- Holds a gel tank's positive electrode, up to 200 V, and shows its polarity.
- Millimetres: x from the tank's middle, y forward from the supply's wall, z from the bench.
- Tank: rim z 54, floor z 5.5; inside y 11.7 to 139.3 at the rim, tapering 1°. Slots 2.4 wide at x 102 steady the foot.
- Platinum wire, 0.25 thick: bare on the gel's side at z 11, y 19 to 132.
- Plug: axis x 116.5, z 62; collar seats at y 10.5. M4 stud, nut 7 x 3.2. Buffer mustn't reach the soldered terminal.
- Deck beside the tank: z 51.5 to 54, with openings 6.6 wide at x 116.5, y 27.1 to 31.7 and 40.1 to 41.9. Ribs under it, 1.5 thick, at y 25 and 35.5, reach down to z 43 and keep fingers out.
- Lid above: z 64, but z 74 over x 94 to 127, y 10 to 43.
- Plug force 10 N along y. Only a tool may release the carrier.
- Dilute bleach, 60 °C.
- 3,000 yearly.

One polycarbonate moulding joins a wire deep in buffer to a plug above the rim.

- **Web:** it hangs to z 7.5, 2.6 thick at the top. Two eyes of 1.5, 113 apart, hold the wire on its inner face.
- **Terminal:** a 3 mm rear wall carries the plug. A trap 7.2 wide keeps the nut from turning while the plug is screwed in. With the plug in, the chamber round it opens only downward, so it can be filled with resin upside down.
- **Peg:** 6 x 1.6, it takes the plug's force into the deck. Bending stress is 10 x 1.25 / (6 x 1.6² / 6) = 4.9 MPa. The softer catch gets little of that force.
- **Catch:** a leg 2.4 thick and 16 long hooks 0.75 under the deck. Snapping in strains it by 1.5 x 2.4 x 0.75 / 16² = 1%, which polycarbonate bears.
- **Mould:** a window in the roof lets a blade form the hook along the pull. Side cores form the plug's hole and the eyes.

A round recess, 8 across, in the bar's top marks the positive side.

CAD program (OpenSCAD, mm):

```openscad
// Anode carrier, in place on the tank. Here y is negative in front of the supply's wall.

$fn = 96;
eps = 0.01;

WALL = 2.5;
DRAFT = 1;
FINE_DRAFT = 0.5;
PIN_X = 116.5;
PIN_Z = 62;
SOCKET_Y = 0.5;
SOCKET_HEAD = [14.5, 2.5];
COLLAR_L = 8.5;
STUD_D = 4;
NUT_FLATS = 7;
NUT_H = 3.2;
RIM_Z = 54;
TANK_X = 110.5;
TANK_Y = [-141.8, -9.2];

// bar and web
BAR_X = [95, 108];
BAR_Y = [-143.5, -10.4];
WEB_X = 102;
WEB_T = 2.6;
WEB_Z = 7.5;
WEB_PLAY = 0.15;

// cup: sides, height and walls
CUP_X = 123.5;
CUP_Y = -42;
CUP_Z = 69.5;
CUP_WALL = 2;
PIN_WALL = 3;

CATCH_W = 6;
CATCH_Y = -31.6;
CATCH_T = 2.4;
CATCH_Z = 46;
BARB = 0.8;
POT_Y = -24.4;
TRAP_WALL = 1.5;
PEG_Y = [CUP_Y + 0.2, CUP_Y + CUP_WALL - 0.2];
PEG_H = 4;
WIRE_Z = 11;
WIRE_Y = [-132, -19];
WIRE_EYE_D = 1.5;
MARK_D = 8;
MARK_Y = -134;
DIMPLE_D = 6;
DIMPLE_AT = [105.5, -35];
COLLAR_Y = SOCKET_Y - SOCKET_HEAD[1] - COLLAR_L;  // where the plug bears on its carrier
NUT_Y = COLLAR_Y - PIN_WALL;
roof = CUP_Z - CUP_WALL;

function lean(height, draft = DRAFT) = abs(height) * tan(draft);
function span(half, about = 0) = [about - half, about + half];
function inset(pair, by) = [pair[0] + by, pair[1] - by];

// A round post that narrows by the draft, with its top edge rounded.
module rounded_post(r, h, draft, edge) {
    c = r - lean(h - edge, draft) - edge / cos(draft);
    steps = 24;
    rotate_extrude()
        polygon(concat(
            [[0, 0], [r, 0]],
            [for (i = [0:steps])
                let (a = draft + (90 - draft) * i / steps)
                [c + edge * cos(a), h - edge + edge * sin(a)]],
            [[0, h]]
        ));
}

// A rectangle at zs[0], extruded to zs[1]: it narrows by the draft (widens, if negative).
// r rounds its corners, edge the rim of its top.
module block(xs, ys, zs, r = 0, draft = DRAFT, edge = 0) {
    h = abs(zs[1] - zs[0]);
    low = zs[0] < zs[1] ? 0 : lean(h, draft);
    high = zs[0] < zs[1] ? lean(h, draft) : 0;
    w = xs[1] - xs[0];
    l = ys[1] - ys[0];
    translate([0, 0, min(zs)])
        if (r > 0)
            hull()
                for (x = inset(xs, r), y = inset(ys, r))
                    translate([x, y, 0])
                        if (edge > 0)
                            rounded_post(r, h, draft, edge);
                        else
                            cylinder(h = h, r1 = r - low, r2 = r - high);
        else
            translate([(xs[0] + xs[1]) / 2, (ys[0] + ys[1]) / 2, 0])
                linear_extrude(height = h, scale = [(w - 2 * high) / (w - 2 * low), (l - 2 * high) / (l - 2 * low)])
                    square([w - 2 * low, l - 2 * low], center = true);
}

// Cutter for a shallow conical dimple, d across at z = 0.
module dimple(d, depth, draft = 30) {
    translate([0, 0, -depth])
        cylinder(h = depth + eps, r1 = d / 2 - lean(depth, draft), r2 = d / 2 + lean(eps, draft));
}

// The cup over terminal and catch: its outside, or with by = CUP_WALL the room in it.
module cup_form(by = 0) {
    inner = by > 0 ? WEB_X + WEB_T / 2 : WEB_X - WEB_T / 2;
    rear = by > 0 ? BAR_Y[1] - PIN_WALL : BAR_Y[1];
    block([inner, CUP_X - by], [CUP_Y + by, rear], [by > 0 ? RIM_Z - eps : RIM_Z, CUP_Z - by],
          3 - by, FINE_DRAFT, by > 0 ? 0 : 1);
}

module carrier_form() {
    difference() {
        union() {
            cup_form();
            block(BAR_X, BAR_Y, [RIM_Z, RIM_Z + WALL], 1, FINE_DRAFT);
        }
        translate([DIMPLE_AT[0], DIMPLE_AT[1], CUP_Z]) dimple(DIMPLE_D, 0.4);
    }
}

module catch_window() {
    block(span(CATCH_W / 2 + 1, PIN_X), [CATCH_Y - 7, CATCH_Y], [RIM_Z - WALL - 0.1, CUP_Z + eps], 0.5, -FINE_DRAFT);
}

module wire_eyes() {
    for (y = WIRE_Y)
        translate([WEB_X - WEB_T / 2, y, WIRE_Z])
            rotate([0, 90, 0])
                cylinder(d = WIRE_EYE_D, h = WEB_T);
}

module web() {
    intersection() {
        block(span(WEB_T / 2, WEB_X), TANK_Y, [RIM_Z + eps, WEB_Z], draft = FINE_DRAFT);
        // its ends follow the tank's walls
        block(span(TANK_X), inset(TANK_Y, WALL + WEB_PLAY), [RIM_Z + 2 * eps, WEB_Z - eps]);
    }
}

module catch() {
    front = CATCH_Y - BARB - 0.15;
    foot = [1.3, 0];
    top = [-lean(4, FINE_DRAFT), 4];
    difference() {
        block(span(CATCH_W / 2, PIN_X), [front, CATCH_Y + CATCH_T + 0.15], [roof + eps, CATCH_Z], draft = FINE_DRAFT);
        // lead-in chamfer
        translate([PIN_X - CATCH_W / 2 - 1, front + lean(roof - CATCH_Z, FINE_DRAFT), CATCH_Z])
            rotate([90, 0, 90])
                linear_extrude(height = CATCH_W + 2)
                    polygon([[-1, -1], 1.1 * foot - 0.1 * top, 1.1 * top - 0.1 * foot]);
    }
}

// holds the nut on the axis while the plug is screwed in
module trap() {
    slot = [NUT_Y - NUT_H - 0.3, NUT_Y + 0.5];
    difference() {
        block([PIN_X - NUT_FLATS / 2 - TRAP_WALL, CUP_X - 1], [slot[0] - TRAP_WALL, slot[1]],
              [roof + eps, PIN_Z - STUD_D / 2], draft = FINE_DRAFT);
        block(span(NUT_FLATS / 2 + 0.1, PIN_X), slot,
              [PIN_Z + NUT_FLATS / sqrt(3) + 0.1, RIM_Z], draft = -FINE_DRAFT);
        block(span(STUD_D / 2 + 0.4, PIN_X), [POT_Y, NUT_Y],
              [PIN_Z + STUD_D / 2 + 0.4, RIM_Z], draft = -FINE_DRAFT);
    }
}

module carrier() {
    difference() {
        union() {
            difference() {
                carrier_form();
                cup_form(CUP_WALL);
            }
            web();
            catch();
            trap();
            // shuts the terminal's chamber
            block([WEB_X, CUP_X - 1], [POT_Y - TRAP_WALL, POT_Y], [roof + eps, RIM_Z], draft = FINE_DRAFT);
            block(span(CATCH_W / 2, PIN_X), PEG_Y, [RIM_Z + eps, RIM_Z - PEG_H]);
        }
        catch_window();
        translate([PIN_X, COLLAR_Y, PIN_Z])
            rotate([90, 0, 0])
                cylinder(r = STUD_D / 2 + 0.1, h = 2 * PIN_WALL + 1, center = true);
        wire_eyes();
    }
}

module anode_mark() {
    translate([(BAR_X[0] + BAR_X[1]) / 2, MARK_Y, RIM_Z + WALL]) dimple(MARK_D, 1);
}

difference() {
    carrier();
    anode_mark();
}
```
